- Tray from which a small robot arm picks pegs, one at a time, with a suction cup 21 mm across.
- Holds 18 pegs upright: six each for pockets of 10, 7 and 4 mm, at least 6 mm deep. Each peg has a flat head 24 mm across for the cup.
- Sits on a flat deck. Tapped M5 holes from the tray's centre, in mm: (±46.5, 0 and ±73.5) and (±33.5, ±86.5).
- Screws are M5 x 16, head 8.5 across and 5 high. The deck's top 5 mm has no thread, and at least 6 mm must engage below it.
- The arm comes from above, so no screw head may stand above the tray.
- Load: pegs of up to 0.5 kg and the light push of the cup. Dry room.
- 100 trays a year.

A mould doesn't pay for 100 trays a year, and the load is light, so the tray is printed in resin with pockets and lugs in one piece.

The body is 80 x 160 x 15 mm. Three columns of six pockets, one column for each size, stand 26.8 mm apart both ways. Between two heads 26.8 − 24 = 2.8 mm stays free. The pockets are 8 mm deep and leave a 7 mm floor.

Ten lugs, 13 mm square and 10 high, meet the deck's holes. Their counterbores leave 4.8 mm under the screw head, so 16 − 4.8 − 5 = 6.2 mm engages in the deck. The heads end 9.8 mm above the deck, well under the tray's top. Beside the screw head a 4.5 mm radius blends each lug into the wall, where a sharp corner in resin would crack first. One end wall also has a blind 3 mm hole.

The part in FreeCAD (millimetres):

```python
"""Flat fixture."""

import math
import FreeCAD as App
import Part
from FreeCAD import Vector

FIXTURE_W = 80
LUG = 13
LUG_H = 10
LUG_R = 4.5
M5_SINK = 5.2
TRAY_L = 160
TRAY_H = 15
NEST_PITCH = 26.8
NEST_DEPTH = 8
NEST_DS = (10, 7, 4)
NEST_SHIFT = 3
CLEAR = {1.6: 1.8, 2: 2.4, 2.5: 2.9, 3: 3.4, 4: 4.5, 5: 5.5}  # clearance holes
SINK = {1.6: 3.3, 2.5: 4.8, 3: 6, 5: 9}  # counterbores


def lug_places(length, middle):
    """Each lug's root on the fixture's wall, and the way it points."""
    x, y = (FIXTURE_W - LUG) / 2, (length - LUG) / 2
    sides = [(s * FIXTURE_W / 2, t, 90 - 90 * s) for s in (1, -1) for t in ((-y, 0, y) if middle else (-y, y))]
    return sides + [(t, s * length / 2, 90 * s) for s in (1, -1) for t in (-x, x)]


def holes(piece, places, z, d, depth):
    """The piece with holes cut from the face at z downward."""
    return piece.cut([Part.makeCylinder(d / 2, depth, Vector(x, y, z - depth)) for x, y in places])


def lug():
    y = -LUG / 2
    points = [(0, LUG_H + LUG_R), (0, 0), (LUG, 0), (LUG, LUG_H), (LUG_R, LUG_H)]
    lines = Part.makePolygon([Vector(x, y, z) for x, z in points])
    k = LUG_R * (1 - math.sqrt(0.5))
    arc = Part.Arc(Vector(LUG_R, y, LUG_H), Vector(k, y, LUG_H + k), Vector(0, y, LUG_H + LUG_R)).toShape()
    part = Part.Face(Part.Wire(lines.Edges + [arc])).extrude(Vector(0, LUG, 0))
    part = holes(part, [(LUG / 2, 0)], LUG_H, CLEAR[5], LUG_H)
    return holes(part, [(LUG / 2, 0)], LUG_H + LUG_R, SINK[5], M5_SINK + LUG_R)


part = Part.makeBox(FIXTURE_W, TRAY_L, TRAY_H, Vector(-FIXTURE_W / 2, -TRAY_L / 2, 0))
one_lug = lug()
lugs = [
    one_lug.rotated(Vector(0, 0, 0), Vector(0, 0, 1), a).translated(Vector(x, y, 0))
    for x, y, a in lug_places(TRAY_L, True)
]
part = part.multiFuse(lugs).removeSplitter()
for column, d in enumerate(NEST_DS):
    part = holes(part, [((column - 1) * NEST_PITCH, NEST_SHIFT + (row - 2.5) * NEST_PITCH) for row in range(6)], TRAY_H, d, NEST_DEPTH)
part = part.cut(Part.makeCylinder(1.5, 5, Vector(20, -TRAY_L / 2, 12), Vector(0, 1, 0)))

result = part
Part.show(result)
```
